- Holds the shoulder drive of a robot arm and carries the upper arm, square to the drive's axis. Datum: middle of the drive's output coupling, heights along its axis.
- The drive slides in from the output end. It is Ø144 from the mouth at 11.3 to a seat at 60, with twelve M5 screws on Ø132 and a 3 mm dowel. Behind that it is Ø122.6 up to 122, with a Ø84 board and its wiring up to 150. The motor's leads pass the board's rim on the upper arm's side, up to 49 mm from the axis.
- Upper arm's coupling: centre 125 up, middle plane 95.5 to the side. V-rim Ø122, neck Ø116, bore Ø104, 24 hollows. The top hollow is 3 mm wider than the others and holds a 2.5 mm pin, on Ø110, that clocks the coupling.
- Terminals are reached through a hatch, centred 184 up and 9 toward the coupling, rising 23° toward it. Its cover has a Ø66 spigot, a 2 mm O-ring, catches that hook behind 6 mm of wall, and a 3 mm peg. Its tail runs down the back, opposite the coupling, to 75 up; the peg holds it there, 97 up.
- Neighbours are Ø150.
- 433 Nm peak; water jets.
- One per arm, 1,500 a year.

The room behind the drive's seat is Ø140, wider than the seat's Ø123 hole, the Ø104 port and the Ø66 hatch. Only a lost core can form that, so the housing is an A356 gravity die casting with a sand core. Seat, port and hatch are then machined.

The body is a Ø150 elbow with a 5 mm shell, which thins to 3.2 mm under the hatch's cover. Round the drive 3 mm is left, where the drive itself fills the bore. The twelve threads stand in a thick ring behind the seat.

At the port's neck 433 Nm gives 433 / 54 cm³ = 8 MPa before any notch effect. The neck is narrower than the shell, so its load has to spread: a 7 mm end wall runs into a 45° cone that meets the shell, and the neck has a 1.5 mm fillet. The hatch has a boss under its edge for the catches, and a notch at the rim lets a blade lift the cover.

The part in build123d (millimetres):

```python
"""Shoulder housing."""

import math
from types import SimpleNamespace as Sizes
from build123d import *

SHOULDER_PORT = 95.5
ARM_LOCK = Sizes(name="Brake", body=20, thread=10, pitch=1, pin=6, armature=9, forces="6 N at full stroke, spring 3.2 to 4.2 N", grams=(50, 9))
WRIST_LOCK = Sizes(name="Wrist brake", body=17, thread=8, pitch=0.75, pin=5, armature=8, forces="4.5 N at full stroke, spring 2.5 to 3.5 N", grams=(35, 7))
LARGE = Sizes(
    tag="L", r=75, leg=125, band=8, blend=9, knee=82, cap_tilt=23, cap_rise=55, cap_end=-50, field=(-10.5, 24.5),
    wall=5, port_wall=7, port_cone=18, spigot=33, lid_spigot=45, gland_depth=4.3, peg=22,  # housing
    rim=61, rim_edge=3.6, bore=52, neck_fillet=1.5, teeth=24, clamp_screw=5, clamp_length=20, clamp_at=66.3, clamp_seat=7, clamp_cheek=13,  # coupling
    gear_size=32, gear=72, wave=40, spline=55.5, race=57.5, journal=56, nose=14, nose_seal=17.5, nose_width=4,  # gear and main bearing
    screw=5, screws=12, gear_circle=66, gear_length=55, hold_length=45, out_circle=50, out_length=35,
    z_web=6.2, z_spline=15, z_race=29, z_hat=48, z_frame=52, z_shoulder=60, z_stator=56, z_brake=102, z_room=77,
    stator=55, air_gap=38, end_turns=6, rotor_rim=6.5, rotor_seat=18.5, shaft=15, shaft_bore=11.5, shaft_end=13, hub=27.5, bearing=21, bearing_name="ball bearing 6806-2RS",
    tube=10, tube_bore=8.5, tube_bearing=13.5, tube_bearing_name="ball bearing 6704-2RS",
    brake_seat=16, disc=22.5, lock=ARM_LOCK, lugs=4, pin_circle=33, ring=21, board=42, post_circle=36,
    lead_circle=37.5, lead=3.1, lead_exit=52, notch=33, core=3.1, terminal=(14.5, 19), port_heading=5, tie_at=16.5, port_bend=19,  # wiring
    motor="4.8 Nm and 32 A rated, 10 Nm peak", rated=370, peak=433, speed=180, spring="wave spring 45x32.6, two nested turns, 2.6 high, 315 N at 1.6", preload=150,
    grams=Sizes(stator=1360, rotor=555, wave=380, flexspline=290, spline=460, inner=715, outer=850))
MEDIUM = Sizes(
    tag="M", r=60, leg=94.7, band=8, blend=7, knee=60, cap_tilt=21, cap_rise=47, cap_end=-6, field=(-5.5, 18.5),
    wall=4.5, port_wall=6, port_cone=12, spigot=24.5, gland_depth=3.7, peg=16,  # housing
    rim=48, rim_edge=3.6, bore=39, neck_fillet=1.5, teeth=18, clamp_screw=4, clamp_length=16, clamp_at=52.5, clamp_seat=6, clamp_cheek=11,  # coupling
    gear_size=25, gear=57, wave=31, spline=42.5, race=44.5, journal=43, nose=11, nose_seal=14, nose_width=4,  # gear and main bearing
    screw=4, screws=12, gear_circle=52, gear_length=40, hold_length=30, out_circle=38, out_length=25,
    z_web=5.2, z_spline=13, z_race=23, z_hat=38, z_frame=41, z_shoulder=47, z_stator=44, z_brake=79, z_room=62,
    stator=41, air_gap=29, end_turns=4, rotor_rim=5.5, rotor_seat=15, shaft=12.5, shaft_bore=9.5, shaft_end=11, hub=24.5, bearing=18.5, bearing_name="ball bearing 6805-2RS",
    tube=8.5, tube_bore=7, tube_bearing=11.5, tube_bearing_name="ball bearing 6703-2RS",
    brake_seat=14, disc=20, lock=ARM_LOCK, lugs=4, pin_circle=33, ring=21, board=42, post_circle=36,
    lead_circle=37.5, lead=2.1, lead_exit=39, notch=27, core=2.5, terminal=(14.5, 19), port_heading=5, tie_at=16.5, port_bend=19,  # wiring
    motor="2.2 Nm and 19 A rated, 5 Nm peak", rated=170, peak=204, speed=240, spring="wave spring 40x28.6, 3 high, 165 N at 1.6", preload=120,
    grams=Sizes(stator=575, rotor=280, wave=160, flexspline=135, spline=185, inner=325, outer=450))
SMALL = Sizes(
    tag="S", r=45, leg=79, band=7, blend=4, knee=51, cap_tilt=23, cap_rise=33.5, cap_end=-19, field=None,
    wall=4, port_wall=4.5, port_cone=6, spigot=19.5, lid_spigot=30, gland_depth=3.5, peg=22,  # housing
    rim=36, rim_edge=3, bore=28, neck_fillet=1.2, teeth=12, clamp_screw=3, clamp_length=12, clamp_at=39.7, clamp_seat=5, clamp_cheek=5,  # coupling
    gear_size=17, gear=43, wave=21, spline=30.5, race=32, journal=31, nose=9, nose_seal=12, nose_width=3,  # gear and main bearing
    screw=3, screws=8, gear_circle=39, gear_length=30, hold_length=25, out_circle=27, out_length=20,
    z_web=4.5, z_spline=11, z_race=17, z_hat=29, z_frame=31.5, z_shoulder=36, z_stator=33.5, z_brake=53.5, z_room=48,
    stator=31, air_gap=22, end_turns=3, rotor_rim=4.5, rotor_seat=12, shaft=10, shaft_bore=8, shaft_end=9.5, hub=20.5, bearing=16, bearing_name="ball bearing 6804-2RS",
    tube=7.5, tube_bore=6.25, tube_bearing=10.5, tube_bearing_name="ball bearing 6702-2RS",
    brake_seat=11, disc=15, lock=WRIST_LOCK, lugs=3, pin_circle=25, ring=15, board=31, post_circle=26.5,
    lead_circle=26.5, lead=1.5, lead_exit=28.5, notch=13, core=2.5, terminal=(13, 14.5), port_heading=15, tie_at=13.5, port_bend=8,  # wiring
    motor="0.65 Nm and 7 A rated, 1.5 Nm peak", rated=50, peak=70, speed=300, spring="wave spring 30x22.6, 2.6 high, 77 N at 1.6", preload=100,
    grams=Sizes(stator=175, rotor=95, wave=50, flexspline=65, spline=65, inner=150, outer=235))
PITCH = {2: 0.4, 2.5: 0.45, 3: 0.5, 4: 0.7, 5: 0.8, 6: 1}
HEAD = {2: 3.8, 2.5: 4.5, 3: 5.5, 4: 7, 5: 8.5, 6: 10}
LEAD_IN = 0.5
SLIP = 0.03  # a side, on pilots and bonded seats
TIGHT = 0.01  # a side, on press fits
FLANK = math.tan(math.radians(30))
V_DEPTH = 3
HOLLOW_FACE, HOLLOW_DEPTH = 0.5, 1.9
HOLLOW_LAND = -1.45
SEAL_STEP = 2.5
KEY_TOOTH = 3  # one tooth is this much wider, and takes the pin that clocks the coupling
KEY_PIN = 2.5
KEY_PIN_DEPTH = 5
BAND_WALL = 1.5
BRIGHT_RIM = 1.5  # the seal ring's edge beside the band
GLAND = 1.6
BEARING_WIDTH, BEARING_LIP, LIP_HEIGHT = 7, 1.5, 1.8
PRELOAD_SPRING = 1
PLATE_LIP = 1
SPLINE_SPIGOT = 3
FLANGE_PILOT = 2.3
COLLAR = 1.2
WAVE_HUB = 3
DISC, LINING, STAR, WAVE_SPRING, NUT, NUT_ROOM = 1, 1, 1.5, 1.6, 3, 1.3
FLAT_DEPTH = 0.9
PLATE_SCREW = 3
WRIST_PLATE_SCREW = 2
TUBE_STEP = 0.3
TUBE_BEARING_WIDTH = 4
RING_WIDTH, READ_GAP = 3, 0.4
READ_HEAD = (7, 16, 2.5)
POST, BOARD = 11, 1.6
DOWEL = 3
DOWEL_DEPTH = 5
for s in (LARGE, MEDIUM, SMALL):  # what follows from the sizes above
    s.neck = s.rim - V_DEPTH
    s.step = s.rim - SEAL_STEP
    s.clamp = s.r - BAND_WALL
    s.clamp_relief = (s.clamp_at + 0.4 * HEAD[s.clamp_screw], s.clamp_cheek)
    s.key_pin = (s.bore + s.neck) / 2
    s.out_bore = s.out_circle + HEAD[s.screw] / 2 + 0.4
    s.frame = s.gear_circle - s.screw / 2 - 2.2
    s.plate_circle = (s.stator + s.frame) / 2
    s.plate_screw = WRIST_PLATE_SCREW if s is SMALL else PLATE_SCREW
    s.collar = s.gear - COLLAR
    s.pilot = s.wave + 2
    s.spline_spigot = s.wave + 3
    s.tube_seat = s.tube + TUBE_STEP
    s.tube_end = s.tube - TUBE_STEP
    s.hub_seat = s.shaft - 0.5
    s.encoder_hub = s.shaft + 2
    s.flat = s.brake_seat - FLAT_DEPTH
    s.bearing_seat = s.bearing - TIGHT / 2
    s.hold_angle = 180 / s.screws
    s.dowel_angle = 90 + s.hold_angle
    s.lip = s.bearing - LIP_HEIGHT
    s.cover_circle = (s.bearing + s.hub) / 2
    s.read_circle = s.ring + READ_GAP + READ_HEAD[0] / 2
    s.z_rim = s.band + 0.2
    s.z_mouth = s.z_rim + BRIGHT_RIM + GLAND
    s.z_seal = s.z_rim + 0.7
    s.z_pilot = s.z_spline + FLANGE_PILOT
    s.z_nose_seal = s.z_pilot - s.nose_width - 0.3
    s.z_wave = s.z_spline + SPLINE_SPIGOT
    s.z_wave_hub = s.z_race + SPLINE_SPIGOT + WAVE_HUB
    s.z_gear_screw = s.z_shoulder + 2 * s.screw - s.gear_length
    s.z_hold_screw = s.z_shoulder - 0.7 - s.hold_length
    s.z_front_bearing = s.z_stator - BEARING_LIP - BEARING_WIDTH
    s.z_collar = s.z_brake - 0.5
    s.z_star = s.z_collar + DISC + LINING
    s.z_spring = s.z_star + STAR + LINING + DISC
    s.z_nut = s.z_spring + WAVE_SPRING
    s.z_bearing = s.z_nut + NUT + NUT_ROOM
    s.z_hub = s.z_bearing + BEARING_WIDTH
    s.z_plate = s.z_hub + PRELOAD_SPRING + PLATE_LIP
    s.z_motor_ring = s.z_plate + 0.5
    s.z_tube_bearing = s.z_plate + 1.5
    s.z_output_ring = s.z_tube_bearing + TUBE_BEARING_WIDTH + 0.4
    s.z_tube_end = s.z_output_ring + RING_WIDTH
    s.z_board = s.z_plate + POST
    s.z_top = s.z_board + BOARD
CAP_TAIL = 8
CAP_BEND = 1.15
CAP_CROWN = 4
CAP_CENTRE = 0.12
LID_FACE = (-0.96, 0.84, 0.94)
SEAT_WALL = 3.2
CATCH_DEPTH = 6
SPIGOT_PLAY = 0.1
PEG, PEG_LENGTH, PEG_BOSS, PRY_NOTCH = 3, 5.5, 8, (6, 0.8, 1.5)  # the notch's width, its depth, and how far it reaches under the cap


def corners(profile):
    """A turned outline with its chamfers drawn. Points are (r, z), (r, z, chamfer) or (r, z, 0, radius of the arc that ends there)."""
    out = []
    for k, (r, z, *more) in enumerate(profile):
        if more and more[0]:
            for r1, z1, *_ in (profile[k - 1], profile[(k + 1) % len(profile)]):
                part = more[0] / math.hypot(r1 - r, z1 - z)
                out.append((r + (r1 - r) * part, z + (z1 - z) * part, 0))
        else:
            out.append((r, z, more[1] if len(more) > 1 else 0))
    return out


def section(profile):
    points = corners(profile)
    with BuildSketch(Plane.XZ) as sketch:
        with BuildLine():
            for a, b in zip(points[-1:] + points, points):
                RadiusArc(a[:2], b[:2], b[2]) if b[2] else Line(a[:2], b[:2])
        make_face()
    return sketch.sketch.face()


def turned(profile):
    return Solid.revolve(section(profile), 360, Axis.Z)


def ring_profile(inner, outer, z0, z1, chamfer=0):
    return [(inner, z0, chamfer if inner else 0), (outer, z0, chamfer), (outer, z1, chamfer), (inner, z1, chamfer if inner else 0)]


def drilled(d, z0, z1):
    return Solid.make_cylinder(d / 2, abs(z1 - z0), Plane.XY.offset(min(z0, z1)))


def tapped(d, z, depth, pitch=None):
    """A blind thread from z, upward or (with a negative depth) downward, with its tap drill and the drill's point."""
    pitch, way = pitch or PITCH[d], math.copysign(1, depth)
    core, end = (d - pitch) / 2, z + depth + way * 2 * pitch
    return turned([(0, z), (d / 2, z), (d / 2, z + depth), (core, z + depth), (core, end), (0, end + way * core * math.tan(math.radians(20)))])


def polar(radius, angle, z=0):
    return Rot(0, 0, angle) * Pos(radius, 0, z)


def frame(origin, z_dir, x_dir):
    return Location(Plane(origin, x_dir=x_dir, z_dir=z_dir))


def hollowed_rim(s):
    """From the fillet on the shoulder under the band over the V-rim to the bore."""
    return [(s.neck + s.neck_fillet, -s.band), (s.neck, s.neck_fillet - s.band, 0, s.neck_fillet), (s.neck, -s.rim_edge - V_DEPTH * FLANK), (s.rim, -s.rim_edge), (s.rim, HOLLOW_LAND), (s.step, HOLLOW_LAND), (s.step, HOLLOW_FACE), (s.bore, HOLLOW_FACE)]


def flank_width(z, tooth):
    """Half the width of a tooth, or of its hollow, at height z."""
    return (z - HOLLOW_FACE + HOLLOW_DEPTH) / FLANK + (KEY_TOOTH / 2 if tooth == 0 else 0)


def hollows(s):
    out, low, high = [], HOLLOW_FACE - HOLLOW_DEPTH, HOLLOW_FACE + 1
    for k in range(s.teeth):
        foot, top = flank_width(low, k), flank_width(high, k)
        vee = [(-foot, low)] * (k == 0) + [(foot, low), (top, high), (-top, high)]
        out.append(Solid.extrude(Face(Wire.make_polygon([(s.bore - 2, y, z) for y, z in vee])), (s.rim - s.bore + 3, 0, 0)).rotate(Axis.Z, k * 360 / s.teeth))
    return out


KEY_PIN_FOOT = HOLLOW_FACE - HOLLOW_DEPTH - KEY_PIN_DEPTH


def key_pin_seat(s):
    return Pos(s.key_pin, 0, 0) * drilled(KEY_PIN, KEY_PIN_FOOT, HOLLOW_FACE)


def knee(r, leg, start, end, inner, outer):
    """A round body that runs up Z from start, bends at the height leg and runs along X to end; inner and outer are the bend's radii."""
    rows = [(Vector(r, 0, leg - r - inner), Vector(-r, 0, leg + r - outer), 1), (Vector(r, 0, leg - r), Vector(-r, 0, leg + r), math.sqrt(0.5)),
            (Vector(r + inner, 0, leg - r), Vector(outer - r, 0, leg + r), 1)]
    faces, across = [], Vector(0, r, 0)
    for side in (1, -1):  # the bend: its inner and its outer half
        net = [[(a + b) / 2 + across * y + (a - b) * side * out for y, out in ((1, 0), (1, 1), (-1, 1), (-1, 0))] for a, b, _ in rows]
        faces.append(Face.make_bezier_surface(net, [[w, w / 3, w / 3, w] for _, _, w in rows]))
    for (a, b, _), foot, way in ((rows[0], (0, 0, start), (0, 0, 1)), (rows[2], (end, 0, leg), (-1, 0, 0))):  # the legs, cut on the slant where it begins
        slant = Plane(a, z_dir=(a - b).cross(across))
        for turn in (1, -1):
            half = Solid.make_cylinder(r, 6 * r, Plane(foot, x_dir=across * turn, z_dir=way), 180)
            half = half.split(slant, Keep.TOP if slant.z_dir.dot(Vector(way)) < 0 else Keep.BOTTOM)
            faces += half.faces().filter_by(GeomType.CYLINDER) + half.faces().filter_by(Axis(foot, way))
    return Solid(Shell(faces)).fix()


def sloped(x, z, tilt):
    """A frame on a face that rises toward the port."""
    return Pos(x, 0, z + x * math.tan(math.radians(tilt))) * Rot(0, -tilt, 0)


def cap_place(s, leg):
    return sloped(CAP_CENTRE * s.r, leg + s.cap_rise, s.cap_tilt)


def cap_tip(s):
    """The end of a cap's tail, in the cap's frame."""
    return (cap_place(s, 0).inverse() * Pos(-s.r, 0, s.cap_end)).position


def cap_turn(s):
    return 90 - s.cap_tilt - CAP_TAIL


def bend_start(s):
    turn, tip = math.radians(cap_turn(s)), cap_tip(s)
    return tip.X - tip.Z / math.tan(turn) + CAP_BEND * s.r * math.tan(turn / 2)


def peg_place(s):
    """Where the peg that keeps the tail down meets the cap's seat."""
    start, bend, turn = bend_start(s), CAP_BEND * s.r, math.radians(cap_turn(s))
    straight = (-cap_tip(s).Z - bend * (1 - math.cos(turn))) / math.sin(turn) - s.peg
    angle, run = turn + min(straight, 0) / bend, max(straight, 0)
    return Pos(start - bend * math.sin(angle) - run * math.cos(angle), 0, bend * (math.cos(angle) - 1) - run * math.sin(angle))


def crown(s, lift, depth=0.7, width=1.05):
    """All that lies over a cap's seat, lifted by lift: a shallow arc, swept along the flat, round the bend and down the tail. In the cap's frame."""
    turn, start, bend, arc, half = cap_turn(s), bend_start(s), CAP_BEND * s.r, CAP_CROWN * s.r + lift, width * s.r
    edge, top = lift - arc + math.sqrt(arc ** 2 - half ** 2), depth * s.r
    with BuildSketch(Plane.YZ.offset(start)) as sketch:
        with BuildLine():
            ThreePointArc((-half, edge), (0, lift), (half, edge))
            Polyline((half, edge), (half, top), (-half, top), (-half, edge))
        make_face()
    face, axis = sketch.sketch.face(), Axis((start, 0, -bend), (0, -1, 0))
    tail = Vector(-1, 0, 0).rotate(Axis((0, 0, 0), (0, -1, 0)), turn) * 0.7 * s.r
    return Solid.extrude(face, (1.6 * s.r, 0, 0)).fuse(Solid.revolve(face, turn, axis), Solid.extrude(face.rotate(axis, turn), tail)).clean()


def knee_skin(s, leg, start, end):
    return knee(s.r, leg, start, end, s.blend, s.knee).cut(cap_place(s, leg) * crown(s, 0))


def catch_boss(s, place):
    return place * turned([(0, -CATCH_DEPTH), (s.spigot + 3, -CATCH_DEPTH), (s.spigot + 3 + CATCH_DEPTH, 0), (0, 0)])


def port_cone(s):
    """The metal that leads the neck's load out to the shell. In the port's frame."""
    z, far = -s.band - s.port_wall, 1.3 * s.r
    return turned([(0, z), (s.bore, z), (far, z - s.port_cone * (far - s.bore) / (s.r - s.wall - s.bore)), (far, 2 * s.r), (0, 2 * s.r)])


def knee_room(s, leg, floor, ports):
    r, place = s.r - s.wall, cap_place(s, leg)
    with BuildPart() as room:
        add(knee(r, leg, -s.r, 2 * s.r, s.blend, s.knee - s.wall))
        split(bisect_by=Plane.XY.offset(floor), keep=Keep.TOP)
        with Locations(*ports):
            add(port_cone(s), mode=Mode.SUBTRACT)
        add(place * crown(s, -SEAT_WALL), mode=Mode.SUBTRACT)
        add(catch_boss(s, place), mode=Mode.SUBTRACT)
        add(place * peg_place(s) * turned(ring_profile(0, PEG_BOSS / 2, -PEG_LENGTH - 3.5, 2 * PEG_BOSS, 1)), mode=Mode.SUBTRACT)
    return room.part


def port_place(s, port, leg=None):
    return frame((port, 0, leg or s.leg), (1, 0, 0), (0, 0, 1))


def port_profile(s):
    """The V-rim that stands on a housing's port."""
    return [(s.bore, -s.band - 1), (s.neck + s.neck_fillet, -s.band - 1), *hollowed_rim(s)]


def drive_bore(s):
    gear, clear = s.gear + SLIP, s.frame + 0.3
    return [(0, s.z_mouth), (gear + 0.4, s.z_mouth), (gear, s.z_mouth + 0.4), (gear, s.z_shoulder), (clear + LEAD_IN, s.z_shoulder),
            (clear, s.z_shoulder + LEAD_IN), (clear, s.z_room + 1), (0, s.z_room + 1)]


def service_hole(spigot, depth):
    """Under a cap or lid: the way to the plugs, with the gland of its O-ring."""
    hole, gland = spigot + SPIGOT_PLAY, spigot + GLAND
    return turned([(0, -CATCH_DEPTH - 1), (hole, -CATCH_DEPTH - 1), (hole, -depth), (gland, -depth), (gland, 2), (0, 2)])


def notch_place(s, lid):
    """At the rim of a cap or lid, beside one of its nubs; X points outward."""
    return polar(LID_FACE[2] * s.r, 90) if lid else Pos(cap_edge(s).bounding_box().max.X, 0, 0)


def pry_notch(s, lid):
    width, depth, reach = PRY_NOTCH
    with BuildPart() as notch:
        with BuildSketch(Plane.XY.offset(-depth)), Locations(notch_place(s, lid)), Locations((width - reach, 0)):
            RectangleRounded(2 * width, width, 2)
        extrude(amount=depth + 1)
    return notch.part


def cap_cuts(s):
    return [service_hole(s.spigot, s.gland_depth), pry_notch(s, False), peg_place(s) * drilled(PEG + 0.1, -PEG_LENGTH - 1, 5)]


def gear_thread(s):
    return 2 * s.screw + 2 * PITCH[s.screw]


def housing(s, skin, room, ports, opening, cuts, driven=True):
    with BuildPart() as part:
        add(skin)
        add(room, mode=Mode.SUBTRACT)
        with Locations(*ports):
            add(turned(port_profile(s)))
            add([drilled(2 * s.bore, -s.band - s.port_wall - 1, 1), *hollows(s), key_pin_seat(s)], mode=Mode.SUBTRACT)
        with Locations(opening):
            add(cuts, mode=Mode.SUBTRACT)
        if driven:  # the cartridge's seat
            revolve(section(drive_bore(s)), Axis.Z, mode=Mode.SUBTRACT)
            with PolarLocations(s.gear_circle, s.screws):
                add(tapped(s.screw, s.z_shoulder, gear_thread(s)), mode=Mode.SUBTRACT)
            with Locations(polar(s.gear_circle, s.dowel_angle)):
                add(drilled(DOWEL, s.z_shoulder, s.z_shoulder + DOWEL_DEPTH), mode=Mode.SUBTRACT)
    return part.part


def cap_edge(s):
    """The edge of a cap's seat."""
    back = cap_place(s, 0).inverse()
    corner, middle = (back * knee(s.r, 0, -2 * s.r, 2 * s.r, s.blend, s.knee)) & crown(s, 0), back.position
    seat = [e for f in corner.faces() if f.normal_at().dot(f.center() - middle) < 0 for e in f.edges()]
    return Wire([e for e in seat if seat.count(e) == 1])


L = LARGE
s = L
port = SHOULDER_PORT

ports = [port_place(s, port)]

result = housing(s, knee_skin(s, s.leg, s.z_mouth, port - s.band), knee_room(s, s.leg, s.z_room, ports), ports, cap_place(s, s.leg), cap_cuts(s))
```
